Design the side wall of a desktop robot car's body. Heights count from the floor, y from mid-length with the nose at -y.

- Deck, 146 x 256 mm with corners of radius 18: lies inside, flush with the top at 86.5.
- Deck lugs, six separate pieces 16 wide: welded to the wall's inner face from height 76 to 84.5, where the 2 mm deck lies on them. Their M3 screws stand at (x, y) = (±65, -78), (±65, 14.5) and (±10, 120).
- Bottom plate: underside at 21.5.
- Wheel hubs, 15 across: pass the sides at y = -79.5 and +86.5, height 37.5. The rear pair rocks 5 degrees about the centre line at height 56. Both axles enter from below with wheels fitted.
- Rear motor screws: 15.5 to each side of the hub axis and 7 above it, and 7.75 to each side and 20.4 above. A hex key must reach them.
- Nose: a 14 mm lens at height 64.5; a scoop fills a notch 90 wide at the foot, 78 at the top, 10 high.
- Rear wall (x, height): M8 charge socket (-47, 68); switch body 19 x 12.7 (-27, 68); M2.5 screws (-49, 43) and (-25, 43).

The sides must let warm air out. Indoor use, rough hands, 1,500 a year.

The wall has one height all round, so it can be a single strip: 1.5 mm DC01, laser-cut flat, rolled at four corners of 20 mm outside radius and butt-welded in the middle of the rear wall. At 1,500 a year that avoids a large tool. Outside it measures 150 x 260 mm, which leaves 0.5 mm round the deck.

The hub slots are open at the bottom, because the axles arrive with their wheels on. The front ones are 18 mm wide, 1.5 more than the hub on each side. The rear ones are 21 wide and the centres of their round tops sit 6.5 higher, since the hub rises by about that much at 5 degrees of rock. Four 6.5 mm holes round each rear slot pass the hex key, and 25 mm of wall remains above the highest.

The lens gets a 15.5 mm hole. Three swept vents a side let air out and are cut with the rest of the outline. Powder coating follows welding.

CAD program (build123d, mm):

```python
"""Skirt. One strip, rolled at four corners and welded at the rear. Heights count from the floor."""

from math import cos, radians, sin
from build123d import *

SHEET = 1.5
M25_CLEAR = 2.9
WHEEL_R = 37.5
FRONT_Y, REAR_Y = -79.5, 86.5
LENGTH, WIDTH, CORNER_R = 260, 150, 20
END = LENGTH / 2
SKIRT_Z, DECK_Z = 21.5, 86.5
SEAM = 0.2  # butt weld in the rear wall
LENS_Z = 64.5
LENS_HOLE = 15.5
HUB_SLOTS = [(FRONT_Y, 18, WHEEL_R), (REAR_Y, 21, WHEEL_R + 6.5)]  # y, width, centre of the round top
KEY_HOLE = 6.5  # behind the rear wheels, for the motors' screws
RELIEF_FOOT = 45
RELIEF_TOP = 39
RELIEF_H = 10
VENTS = [((-17, 56), (0, 68.5), (1.5, 64.5), (16.5, 72)),
         ((-17, 46.5), (3, 58.5), (4.5, 53.5), (24, 60)),
         ((-17, 38.5), (7, 47), (8, 42), (33, 45))]
VENT_TIP_R, VENT_END_R = 0.8, 3
JACK_AT = (-47, 68)
JACK_HOLE = 8.3
SWITCH_AT = (-27, 68)
SWITCH_CUT = (19.2, 13)
FUSE_AT = (-37, 39)
FUSE_BOX = (32, 16, 14)
OFFSET = 7
MOTOR_PCD = 31
MOTOR_SCREWS = [(MOTOR_PCD / 2 * cos(radians(a)), OFFSET + MOTOR_PCD / 2 * sin(radians(a))) for a in (0, 60, 120, 180)]
BOX_SCREWS = 24


def both_sides(corners):
    """The corners of a right half, followed by their mirror images."""
    return [*corners, *[(-c[0], *c[1:]) for c in reversed(corners)]]


BOX_INSERTS = [(0, s * BOX_SCREWS / 2) for s in (1, -1)]
FUSE_INSERTS = [(v, FUSE_BOX[1] / 4) for _, v in BOX_INSERTS]

with BuildPart() as skirt:
    with BuildSketch(Plane.XY.offset(SKIRT_Z)):
        RectangleRounded(WIDTH, LENGTH, CORNER_R)
        RectangleRounded(WIDTH - 2 * SHEET, LENGTH - 2 * SHEET, CORNER_R - SHEET, mode=Mode.SUBTRACT)
        with Locations((0, END)):
            Rectangle(SEAM, 4 * SHEET, mode=Mode.SUBTRACT)
    extrude(amount=DECK_Z - SKIRT_Z)
    with BuildSketch(Plane.YZ):
        for tip, upper, lower, end in VENTS:
            first, last = (Vector(upper) + Vector(lower)) / 2 - Vector(tip), Vector(end) - (Vector(upper) + Vector(lower)) / 2
            first, last = first.normalized().rotate(Axis.Z, 8), last.normalized().rotate(Axis.Z, -8)
            tip_up, end_up = first.rotate(Axis.Z, 90) * VENT_TIP_R, last.rotate(Axis.Z, 90) * VENT_END_R
            tip, end = Vector(tip), Vector(end)
            with BuildLine():
                ThreePointArc(tip + tip_up, upper, end + end_up)
                ThreePointArc(end + end_up, end + last * VENT_END_R, end - end_up)
                ThreePointArc(end - end_up, lower, tip - tip_up)
                ThreePointArc(tip - tip_up, tip - first * VENT_TIP_R, tip + tip_up)
            make_face()
        for y, width, top in HUB_SLOTS:
            with Locations((y, top / 2)):
                SlotCenterToCenter(top, width, rotation=90)
        with Locations((REAR_Y, WHEEL_R)), Locations(*MOTOR_SCREWS):
            Circle(KEY_HOLE / 2)
    extrude(amount=WIDTH, both=True, mode=Mode.SUBTRACT)
    with BuildSketch(Plane.XZ):
        Polygon(*both_sides([(RELIEF_FOOT, SKIRT_Z), (RELIEF_TOP, SKIRT_Z + RELIEF_H)]), align=None)
        with Locations((0, LENS_Z)):
            Circle(LENS_HOLE / 2)
    extrude(amount=END, mode=Mode.SUBTRACT)
    with BuildSketch(Plane.XZ):
        with Locations(JACK_AT):
            Circle(JACK_HOLE / 2)
        with Locations(SWITCH_AT):
            Rectangle(*SWITCH_CUT)
        with Locations(FUSE_AT), Locations(*FUSE_INSERTS):
            Circle(M25_CLEAR / 2)
    extrude(amount=-END, mode=Mode.SUBTRACT)

result = skirt.part
```
